- Body tube of an electric screw cylinder: it joins the front flange to the bearing block, guides the piston and stops it turning.
- Distances run from the front end face; the rear face is at 320 mm. The neighbours behind are 80 mm square.
- Each end takes four M8 screws on a 64 mm square, reaching up to 19.5 mm in. Spigots of 64.97 mm centre there.
- The piston's rings measure 64.85 mm. Two opposite keys, 12.08 mm wide, reach a radius of 35.3 mm and bring up to 30 Nm, or about 50 Nm for a moment when the piston runs into a bumper.
- With the rod in, a grease nipple points down at 292 mm. It needs access, closed by an M8 x 1 plug. An M8 breather belongs behind the piston, which then ends at 286 mm.
- Customers' switches need a slot 5.5 mm wide at the mouth, 7 mm inside, 6 mm deep.
- 15 kN along the axis, either way, and a pull of up to 28 kN for a moment when the piston runs into its front bumper; dust and splashes. 400 a year; one modest tool is affordable.

Bore, keyways, switch slots and screw holes all run lengthwise, so one extrusion die forms them together. At 400 a year that saves long milling cuts on 128 m of section.

I use 6063-T6, anodised. About 2,500 mm² of metal remains, so 15 kN gives only 6 MPa, and the 28 kN blow 11 MPa. The size follows from the features: the keyways reach a radius of 36 mm and leave 4 mm of wall outside them.

The die makes the bore 64.5 mm, and honing right through brings it to 65 for rings and spigots. The keyways stay as extruded, 12.3 mm wide, for 0.22 mm of play on the keys. The corner holes leave the die at 6.8 mm, M8 core size, and only need tapping 22 mm deep at each end.

Switch slots lie above and below, 37 mm apart, with plain grooves on the sides. Two ports enter from below, M8 x 1 at 292 mm for grease and M8 at 305 mm for the breather.

CAD program (build123d, mm):

```python
"""Barrel."""

import math
from build123d import *

EDGE = 0.5  # lead-in chamfer
SMALL_EDGE = 0.3
TAP_DRILL = {3: 2.5, 4: 3.3, 5: 4.2, 6: 5, 8: 6.8, 10: 8.5, 12: 10.2}
FLANGE_T = 20
TIE_SQUARE, TIE = 64, 8  # the M8 screws at the barrel's corners
TIE_THREAD = 22
BARREL_W, BARREL_L, BARREL_R = 80, 320, 7
BORE, DIE_BORE = 65, 64.5  # honed, and as extruded; the honed bore also centres the neighbours' spigots
SLOT_PITCH, SLOT_W, SLOT_LIP = 37, 5.5, 2  # switch slots, above and below
SLOT_ROOM, SLOT_DEPTH = 7, 6
GROOVE_PITCH, GROOVE_W, GROOVE_DEPTH = 42, 9, 4  # on the sides
KEYWAY_W, KEYWAY_R = 12.3, 36
DIE_R = 0.3  # corners of the extrusion
PORT, BREATHER_AT = 8, 305  # ports in the underside: M8 here for the breather, and M8 x 1 at GREASE_AT, where a needle nozzle reaches the grease nipple with the rod in
ROD_OUT = 31
ROD_L = 234
PISTON_L = 103
BALL_NUT_L = 85
BALL_NUT_FLANGE_L = 12
GREASE_ANGLE = -90
X_ROD = -ROD_OUT
X_PISTON = X_ROD + ROD_L
X_BALL_NUT = X_PISTON + PISTON_L + BALL_NUT_FLANGE_L - BALL_NUT_L
X_REAR_BUMPER = X_BALL_NUT + BALL_NUT_L
X_NIPPLE = X_REAR_BUMPER - BALL_NUT_FLANGE_L / 2


def polar(radius, angle):
    return (radius * math.cos(math.radians(angle)), radius * math.sin(math.radians(angle)))


def corners(width, height):
    return [(width / 2, height / 2), (-width / 2, height / 2), (-width / 2, -height / 2), (width / 2, -height / 2)]


def radial(angle, radius, z):
    """A plane that looks outward at that angle and radius, with its x along the piece's axis."""
    return Plane((*polar(radius, angle), z), x_dir=(0, 0, 1), z_dir=(*polar(1, angle), 0))


TIE_HOLES = corners(TIE_SQUARE, TIE_SQUARE)
GREASE_AT = X_NIPPLE - FLANGE_T


def barrel_sketch():
    """The extrusion, with stock for honing, and its screw ports at the tap's core size."""
    with BuildSketch() as section:
        RectangleRounded(BARREL_W, BARREL_W, BARREL_R)
        with Locations(corners(SLOT_PITCH, BARREL_W)):
            Rectangle(SLOT_W, 2 * SLOT_DEPTH, mode=Mode.SUBTRACT)
        with Locations(corners(SLOT_PITCH, BARREL_W - SLOT_LIP - SLOT_DEPTH)):
            Rectangle(SLOT_ROOM, SLOT_DEPTH - SLOT_LIP, mode=Mode.SUBTRACT)
        with Locations(corners(BARREL_W, GROOVE_PITCH)):
            Rectangle(2 * GROOVE_DEPTH, GROOVE_W, mode=Mode.SUBTRACT)
        Circle(DIE_BORE / 2, mode=Mode.SUBTRACT)
        Rectangle(2 * KEYWAY_R, KEYWAY_W, mode=Mode.SUBTRACT)
        fillet([corner for corner in section.vertices() if min(abs(corner.X), abs(corner.Y)) < BARREL_W / 2 - BARREL_R - 1], DIE_R)
        with Locations(TIE_HOLES):
            Circle(TAP_DRILL[TIE] / 2, mode=Mode.SUBTRACT)
    return section.sketch


with BuildPart() as part:
    extrude(barrel_sketch(), BARREL_L)
    with Locations(Plane.YX, Plane.XY.offset(BARREL_L)):
        CounterSinkHole(BORE / 2, BORE / 2 + EDGE, BARREL_L / 2, 90)
        with Locations(TIE_HOLES):
            CounterSinkHole(TIE / 2, TIE / 2 + SMALL_EDGE, TIE_THREAD, 90)
    with Locations([radial(GREASE_ANGLE, BARREL_W / 2, z) for z in (BREATHER_AT, GREASE_AT)]):
        Hole(PORT / 2, BARREL_W / 4)

result = part.part
```
